Design the cross strap that feeds one left and one right breaker pole, 20 A each at most, from a bus bar. A panel takes twelve, so 24,000 a year.

Take x from the midline between the two bars and heights from the bars' front faces.

- The strap is clamped to a bar, which spans x = 25 to 45, by an M5 screw at x = 35.
- The breakers' line tabs, 10 wide and 1.5 thick, land at height 25.7. Each is held at x = ±12 by an M5 x 10 screw with an 11 mm washer, 1.2 thick. Nuts can't be reached.
- An insulating post, 8 mm across and 23.2 high, supports the strap at x = 0 and takes a 3.5 mm screw.
- Breakers begin at x = ±27. Their backs lie at height 8.2, over the bars and the M5 screws there. Their fins come to within 6.4 of the strap's centreline.

Straps follow at 25.4 pitch, fed from right and left by turns, and neighbours are on opposite wires. One design must serve both bars.

The strap climbs from a bar to the level of the breakers' tabs and feeds one on each side. At 24,000 a year a progressive die pays, so it is stamped and bent from 2.5 mm copper, then tinned for its bolted joints.

Its width of 12 mm passes the breakers' fins by 0.4 and leaves 13.4 to the next strap. At the foot's 5.5 mm hole, 6.5 x 2.5 = 16 mm² remain, which is 2.5 A/mm² at 40 A.

Sheet of 2.5 mm holds only three turns of M5. The die therefore draws a collar 2.2 deep at each tab screw, which gives nearly six.

The riser stands 3 mm clear of the breakers. Beside it the top stays flat out to x = 19, so the tab is backed everywhere under its washer, which ends at 17.5. The tapped holes are symmetrical about the post, so the same strap, turned end for end, serves the other bar.

The part in CadQuery (millimetres):

```python
"""Branch strap."""

import cadquery as cq

SHEET = 1.5
SIDES = (-1, 1)
CLEAR = {3: 3.4, 4: 4.5, 5: 5.5, 6: 6.6, 8: 9}  # clearance holes, ISO 273
M5 = 5

PAN_Z = 7.5
PAN_TOP = PAN_Z + SHEET
FIBRE_T = 0.8
SUPPORT_FLOOR = 3
SUPPORT_Z = PAN_TOP + FIBRE_T
BUS_X = 35
BUS_T = 5
BUS_Z = SUPPORT_Z + SUPPORT_FLOOR
BUS_TOP = BUS_Z + BUS_T
STRAP_W, STRAP_T, STRAP_TOP, STRAP_RISER, STRAP_COLLAR, TAB_SCREW_X = 12, 2.5, 43.5, 22.75, 2.2, 12

height = STRAP_TOP - BUS_TOP
left, right = STRAP_RISER - STRAP_T / 2, STRAP_RISER + STRAP_T / 2
foot_end, tab_end = BUS_X + 8, -TAB_SCREW_X - 7

strap = (
    cq.Workplane("XZ")
    .polyline([
        (foot_end, 0),
        (foot_end, STRAP_T),
        (right, STRAP_T),
        (right, height),
        (tab_end, height),
        (tab_end, height - STRAP_T),
        (left, height - STRAP_T),
        (left, 0),
    ])
    .close()
    .extrude(STRAP_W / 2, both=True)
)

# bends: inside radius of one thickness, outside radius of two
for x, z, r in (
    (right, STRAP_T, STRAP_T),
    (left, 0, 2 * STRAP_T),
    (left, height - STRAP_T, STRAP_T),
    (right, height, 2 * STRAP_T),
):
    strap = strap.edges(cq.selectors.NearestToPointSelector((x, 0, z))).fillet(r)

tab_screws = [(i * TAB_SCREW_X, 0) for i in SIDES]
collars = (
    cq.Workplane("XY", origin=(0, 0, height - STRAP_T / 2))
    .pushPoints(tab_screws)
    .circle((M5 + STRAP_T) / 2)
    .extrude(-(STRAP_T / 2 + STRAP_COLLAR))
)

top_plane = cq.Workplane("XY", origin=(0, 0, height))
strap = (
    strap.union(collars)
    .copyWorkplane(top_plane)
    .pushPoints([(BUS_X, 0)])
    .hole(CLEAR[5])
    .copyWorkplane(top_plane)
    .pushPoints([(0, 0)])
    .hole(CLEAR[4])
    .copyWorkplane(top_plane)
    .pushPoints(tab_screws)
    .hole(M5)  # for bolt-on line tabs at 1 inch pitch
)

result = strap
```
